- Holds a small electronics deck above the hub plate of a drone; four posts share the work.
- Below: a 2 mm plate with a 3.4 mm hole. Above: a 2 mm deck with the same. An M3 x 8 screw comes through each.
- Between plate and deck, power leads arch up to 20 mm above the plate, and 12 mm high regulators hang from the deck. They must not touch.
- Round the post's axis there is 6 mm of room to the nearest rubber trim on either side.
- Load: deck and electronics, under 0.5 kg in all, with flight vibration.
- 80 a year.

Leads and regulators together take 20 + 12 = 32 mm, so the post is 33 mm high. That leaves 1 mm between them.

The load is a few newtons, so the thread sets the diameter: 6 mm round 6061 leaves 1.5 mm of wall about an M3 thread and stays well clear of the trim. It is turned from bar.

Each end has its own blind M3 thread, 9 mm deep in an 11 mm drilling. The screws enter 8 - 2 = 6 mm, so neither bottoms, and the middle of the post stays solid. The rims have a 0.3 mm chamfer.

The part in build123d (millimetres):

```python
"""Deck post."""

from math import radians, tan
from build123d import *

POST_D = 6
DECK_POST_H = 33
UP = (Align.CENTER, Align.CENTER, Align.MIN)


def turned(*outline):
    """The solid that an outline of (radius, z) gives about Z."""
    with BuildPart() as part:
        with BuildSketch(Plane.XZ):
            Polygon(*outline, align=None)
        revolve(axis=Axis.Z)
    return part.part


POST_THREAD, POST_DRILL = 9, 11


def tapped(d, thread, drilled):
    """A blind tapped hole that runs up from z = 0, with its drilled end."""
    core = {3: 2.5, 4: 3.3}[d] / 2
    return turned((0, 0), (d / 2, 0), (d / 2, thread), (core, thread), (core, drilled), (0, drilled + core * tan(radians(20))))


d = POST_D
height = DECK_POST_H

with BuildPart() as part:
    Cylinder(d / 2, height, align=UP)
    chamfer(part.edges().filter_by(GeomType.CIRCLE), 0.3)
    if height < 2 * POST_DRILL:
        Cylinder(1.5, height, align=UP, mode=Mode.SUBTRACT)
    else:
        with Locations(Location(), Location((0, 0, height), (180, 0, 0))):
            add(tapped(3, POST_THREAD, POST_DRILL), mode=Mode.SUBTRACT)

result = part.part
```
